This part holds both lenses of a tortoiseshell eyeglass frame, sits on the nose and carries the temples; we need 2,000 a year. Measured from midway between the lens centres, the lenses are centred 34.5 mm to each side. They are 50 mm wide and 43 mm high, with a 130 mm curve and a 120° V bevel, and an optician fits them with only a frame warmer. The flanks of the nose spread rearward by about 25° a side. Behind each upper outer corner goes a hinge plate, 9.9 x 4.2 x 0.8 mm, parallel to the face. Two rivets with 1.8 mm heads and a 5.9 mm grip hold it, 2.6 mm apart and centred 61.4 mm out and 16.4 mm up. The plate reaches from 2.8 mm inward of their middle to 7.1 mm outward. Seen from the front, both plates are turned 1.7° anticlockwise from level, so that the folded temples pass each other. The rivets stay level with each other, so the plate's holes stand off its middle line, the outer by 0.07 mm and the inner by 0.15 mm: above it on the wearer's left, below it on the right. Each temple puts about 100 N·mm on its plate all day. The pattern must run through the whole thickness, and sweat must not harm it.

Patterned acetate sheet gives colour all through and softens in the warmer, so the rims can be closed rings that stretch over the lens and shrink onto it. The blank is curved hot, then routed from back and face.

Each rim follows the 130 mm sphere and is 3.9 mm deep. Its 120° groove is 0.6 mm deep, which leaves about 1.5 mm outside it at the narrowest place. The nose pads are part of the body, up to 1.9 mm thicker than the rim, with faces splayed 25°. The bridge bulges 3.5 mm forward to clear the ridge of the nose.

Behind each end piece the body grows to 5.9 mm, front to back. A 0.6 mm pocket takes the hinge plate with 0.02 mm of play a side, so its walls help to stop it turning. That leaves 5.1 mm of acetate under the plate. The rivet holes are 1.05 mm, countersunk at the face. Long edges are rounded to 0.7 mm.

The part in CadQuery (millimetres):

```python
"""Front: x across, toward the wearer's left, y up toward the brow, z forward; origin midway between the lens centres."""

import math
import cadquery as cq

SIDES = {1: "left", -1: "right"}
LENS_W, LENS_GAP = 50, 19
LENS_X = (LENS_W + LENS_GAP) / 2
GROOVE, GROOVE_V = 0.6, 120  # V for the standard lens bevel
OPENING = [(24.4, 7), (24, -1), (22.5, -8), (19.3, -14), (12, -19), (2, -21), (-8, -19.2), (-16.5, -14), (-21.5, -7), (-23.9, 0),
           (-24.3, 7), (-22.5, 12.8), (-16.5, 17.5), (-7, 20.1), (4, 20.8), (14, 19.5), (21.7, 15)]  # about the lens centre
OUTLINE = [(0, 12.1), (2.3, 11.9), (4.3, 11.2), (5.7, 9.4), (6.1, 7), (6.5, 4), (7.5, -1), (10.4, -8), (16, -15.6), (25.5, -21.2), (36.5, -23.2),
           (47.5, -21), (56, -15), (59.6, -7), (60.8, 1), (61.4, 9), (62.1, 11.7), (63.4, 13.1), (65.3, 13.5), (66.7, 14.3), (67.1, 15.8), (66.7, 17.4),
           (65.4, 18.4), (62, 19.6), (55, 21.3), (46, 22.8), (35, 23.4), (24, 22.4), (16, 20.5), (11, 18.6), (8, 17.5), (4, 17.2), (0, 17.2)]  # one half
BASE_R, APEX_X = 130, 27  # each rim lies on the sphere of a base 4 lens, with its apex this far from the middle
RIM_T, EDGE_R = 3.9, 0.7
ARCH_H, ARCH_W, ARCH_Y = 3.5, 11, (6, 14)  # the bridge's bulge: height, half width, and where it fades in
PAD_H, PAD_X, PAD_Y, PAD_L = 1.9, (10, 22), 1, 22  # nose pads: height, where they fade out, middle, half length
SPLAY, SPLAY_L, SPLAY_Z = 25, (4, 13), -3  # their faces open rearward to lie on the nose: angle, where it fades out, level of OUTLINE
LUG_H, LUG_X, LUG_Y = 2, (49, 55), (-2, 13)  # the thickening behind each end piece, and where it fades in
SEAT_AT, SEAT_DEPTH = (61.4, 16.4), 5.1  # midway between the rivets; the hinge seat's depth under the face
POCKET_PLAY, POCKET_END = 0.02, -2.4  # the hinge plate lies in a pocket, whose walls end this far from the hinge pin
HINGE_W = 4.2
PLATE_T = 0.8
CORNER_R = 1
PIN_GAP = 1.5  # from the hinge pin to the hinge plate
PIN_OUT = 4.2  # from midway between the front rivets to the pin
LEAF_TIP = 2.9
LEAF_END = -7
OPEN = 108  # from the hinge plate to the open temple, which then stands at 93 to the front
NEST = 1.8  # both pins lean this much about the open temples' lines: open, the temples are level; folded, they pass each other
RIVET_HOLE = 1.05
RIVET_PITCH = 2.6
HEAD_D = 1.8
HEAD_PROUD = 0.1
TEMPLE_Z = -1.7
FRONT_GRIP = SEAT_DEPTH + PLATE_T
OPEN_LINE = cq.Location((0, 0, 0), (0, 1, 0), -OPEN) * cq.Location((0, 0, TEMPLE_Z))
LEAN = OPEN_LINE * cq.Location((0, 0, 0), (1, 0, 0), NEST) * OPEN_LINE.inverse
FRONT_RIVETS = [(round(x, 2), round((LEAN.inverse * cq.Location((x, 0, PIN_GAP + FRONT_GRIP))).toTuple()[0][1], 2))
                for x in (-PIN_OUT + RIVET_PITCH / 2, -PIN_OUT - RIVET_PITCH / 2)]


def ease(v, start, end):
    """Rises smoothly from 0 at start to 1 at end."""
    t = min(max((v - start) / (end - start), 0), 1)
    return t * t * (3 - 2 * t)


def sphere(x, y):
    return -((abs(x) - APEX_X) ** 2 + y ** 2) / (2 * BASE_R)


def arch(x, y):
    return ARCH_H * ease(x * x, ARCH_W ** 2, -ARCH_W ** 2 / 4) * ease(y, *ARCH_Y) / ease(0, 1, -1 / 4)


def face_z(x, y):
    return sphere(math.hypot(x, ARCH_W / 2 * ease(abs(x), APEX_X, 0)), y) + arch(x, y)


def back_z(x, y):
    pad = PAD_H * ease(abs(x), *PAD_X[::-1]) * ease(abs(y - PAD_Y), PAD_L, 0)
    lug = LUG_H * ease(abs(x), *LUG_X) * ease(y, *LUG_Y)
    return face_z(x, y) - RIM_T - pad - lug - arch(x, y) / 5


def skin(height):
    points = [[cq.Vector(x, y, height(x, y)) for x in range(-70, 71, 2)] for y in range(-26, 27, 2)]
    return cq.Face.makeSplineApprox(points, tol=0.03, minDeg=5, maxDeg=5)


def outline(z):
    """The front's outline at the level z; only the nose pads' faces slope."""
    splay = lambda x, y: math.tan(math.radians(SPLAY)) * ease(x, *PAD_X[::-1]) * ease(abs(y - PAD_Y), *SPLAY_L[::-1]) * (x > 0)
    half = [(x + (SPLAY_Z - z) * splay(x, y), y, z) for x, y in OUTLINE]
    chords = [math.dist(a, b) for a, b in zip(OUTLINE, OUTLINE[1:])]
    chords += chords[::-1]
    points = half + [(-x, y, z) for x, y, z in half[-2:0:-1]]
    parameters = [float(sum(chords[:k])) for k in range(len(chords) + 1)]
    line = cq.Edge.makeSpline([cq.Vector(*p) for p in points], periodic=True, parameters=parameters)
    marks = parameters[::8]
    return cq.Wire.assembleEdges([line.trim(a, b) for a, b in zip(marks, marks[1:])])


def hinge(side):
    """The hinge's axes on the left (1) or right (-1) end piece."""
    x, y = SEAT_AT
    face = cq.Plane((side * x, y, sphere(x, y)), (side * BASE_R, 0, APEX_X - x), (side * (x - APEX_X), y, BASE_R))
    return cq.Location(face) * cq.Location((PIN_OUT, 0, -FRONT_GRIP - PIN_GAP)) * LEAN


def opening():
    return cq.Edge.makeSpline([cq.Vector(LENS_X + x, y, 0) for x, y in OPENING], periodic=True)


def groove_ring(out, up):
    """A ring this far outside the lens opening, and this far in front of the middle of the rim."""
    edge = opening()
    places = [edge.positionAt(k / 36) + edge.tangentAt(k / 36).cross(cq.Vector(0, 0, -out)) for k in range(36)]
    points = [cq.Vector(p.x, p.y, sphere(p.x, p.y) - RIM_T / 2 + up) for p in places]
    return cq.Wire.assembleEdges([cq.Edge.makeSpline(points, periodic=True, parameters=[float(k) for k in range(37)])])


def make_groove():
    """The lens's bevel, carried on into the opening."""
    flank = 2 * GROOVE * math.tan(math.radians(GROOVE_V / 2))
    rings = [groove_ring(-GROOVE, flank), groove_ring(GROOVE, 0), groove_ring(-GROOVE, -flank)]
    faces = [f for k in range(3) for f in cq.Face.makeRuledSurface(rings[k - 1], rings[k]).Faces()]
    return cq.Solid.makeSolid(cq.Shell.makeShell(faces)).fix()


def make_pocket():
    """Close round the plate's inner end, and open across the tip of the end piece."""
    return (
        cq.Workplane("XY")
        .center((LEAF_TIP + LEAF_END) / 2, 0)
        .rect(LEAF_TIP - LEAF_END + 2 * POCKET_PLAY, HINGE_W + 2 * POCKET_PLAY)
        .extrude(-2)
        .edges("|Z")
        .fillet(CORNER_R + POCKET_PLAY)
        .union(cq.Workplane("XY").box(8, 2 * HINGE_W, 2, centered=(False, True, False)).translate((POCKET_END, 0, -2)))
    )


def front_body():
    lens = cq.Workplane(obj=cq.Wire.assembleEdges([opening()])).toPending().extrude(40).translate((0, 0, -20))
    return (
        cq.Workplane(obj=cq.Solid.makeLoft([outline(-14), outline(2)], True))
        .cut(lens)
        .cut(lens.mirror("YZ"))
        .cut(cq.Solid.extrudeLinear(skin(face_z), cq.Vector(0, 0, 40)))
        .cut(cq.Solid.extrudeLinear(skin(back_z), cq.Vector(0, 0, -40)))
        .edges()
        .filter(lambda e: e.Length() > 2 * RIM_T)
        .fillet(EDGE_R)
        .intersect(cq.Workplane("XY").box(80, 60, 40, centered=(False, True, True)))
        .cut(make_groove())
        .mirror("YZ", union=True)
    )


def make_front():
    front = front_body()
    pocket = make_pocket().val()
    for side in SIDES:
        front = front.cut(pocket.moved(hinge(side) * cq.Location((0, 0, PIN_GAP + PLATE_T))))
        heads = cq.Plane(hinge(side) * cq.Location((0, 0, PIN_GAP + FRONT_GRIP + HEAD_PROUD)))
        front = (
            front.copyWorkplane(cq.Workplane(heads))
            .pushPoints(FRONT_RIVETS)
            .cskHole(RIVET_HOLE, HEAD_D + 2 * HEAD_PROUD, 90, FRONT_GRIP)
        )
    return front


result = make_front()
```
